The starter battery of a tracked field machine rides low on the frame, beside a lengthwise rail. Design what it stands in; ten a year.

- Battery: 315 x 175 x 190 mm, 20 kg, long side along the rail.
- Rail: steel tube, 40 mm wide and 60 mm high. The tray is welded to its upright outer face and must not hang below its underside. That face is straight only to 118.5 mm past the battery's middle, where the rail bends away from the tray by 25 degrees.
- A 25 mm strap goes round rail, tray and battery.
- Separate stops, 150 mm wide and 4 mm thick, are welded across both ends.
- Jolts of three times the battery's weight.
- Rain and spilt acid must run out.
- The battery lifts out upward.

A channel open at both ends is enough, since the end stops are separate. It is laser-cut from 4 mm mild steel and folded twice.

Inside it is 177 mm wide and 317 mm long, which leaves 2 mm in all each way: easy to lift out, but no room to shift. The sides rise 45 mm above the floor. One of them lies flat on the rail for welding, save for the last 40 mm at the rail's bend, and the floor's underside is level with the rail's.

The sheet's thickness comes from the fold next to the rail. In a jolt the battery weighs 600 N, 92 mm from the rail's face, so the fold carries 55 N m. Over the 277 mm of 4 mm sheet that the rail backs, that is about 75 MPa, even if the strap holds nothing.

Two 20 mm holes in the floor, 158 mm apart, drain it. The cut edges are broken by 0.3 mm, which helps the paint to cover them.

CAD program (build123d, mm):

```python
"""Battery tray."""

import math
from build123d import *

Z = Vector(0, 0, 1)
EDGE_BREAK = 0.3
BATTERY = (315, 175, 190)
TRAY_T = 4
TRAY_L = BATTERY[0] + 2


def folded_section(line, t, radius):
    """The section in XZ of a folded sheet, from the corners of its middle line."""
    points = [Vector(p) for p in line]
    normals = [Z.cross(b - a).normalized() for a, b in zip(points, points[1:])]
    mitres = [(m + n) * (t / 2 / (1 + m.dot(n))) for m, n in zip(normals[:1] + normals, normals + normals[-1:])]
    with BuildSketch() as flat:
        with BuildLine():
            Polyline(*[p + m for p, m in zip(points, mitres)], *[p - m for p, m in zip(points, mitres)][::-1], close=True)
        make_face()
        for p, m, before, after in zip(points[1:], mitres[1:], normals, normals[1:]):
            inward = m * math.copysign(1, before.cross(after).Z)
            fillet(flat.vertices().sort_by_distance(p + inward)[0], radius)
            fillet(flat.vertices().sort_by_distance(p - inward)[0], radius + t)
    return Plane.XZ * flat.sketch


def break_edges(sheet, t):
    """Breaks the cut edges of the open part, a sheet so thick, on both faces."""
    across = sheet.edges().filter_by(lambda edge: math.isclose(edge.length, t, abs_tol=0.001))
    cut = sheet.faces().filter_by(lambda face: any(edge in across for edge in face.edges()))
    chamfer([edge for edge in cut.edges() if edge not in across], EDGE_BREAK)


TRAY_W = BATTERY[1] + 2 * TRAY_T + 2
TRAY_LINE = [(k * (TRAY_W - TRAY_T) / 2, z) for k, z in ((-1, 45), (-1, -TRAY_T / 2), (1, -TRAY_T / 2), (1, 45))]
brushed = True

with BuildPart() as tray:
    extrude(folded_section(TRAY_LINE, TRAY_T, TRAY_T), amount=TRAY_L / 2, both=True)
    with GridLocations(1, TRAY_L / 2, 1, 2):  # drains
        Hole(10)
    if brushed:
        break_edges(tray, TRAY_T)

result = tray.part
```
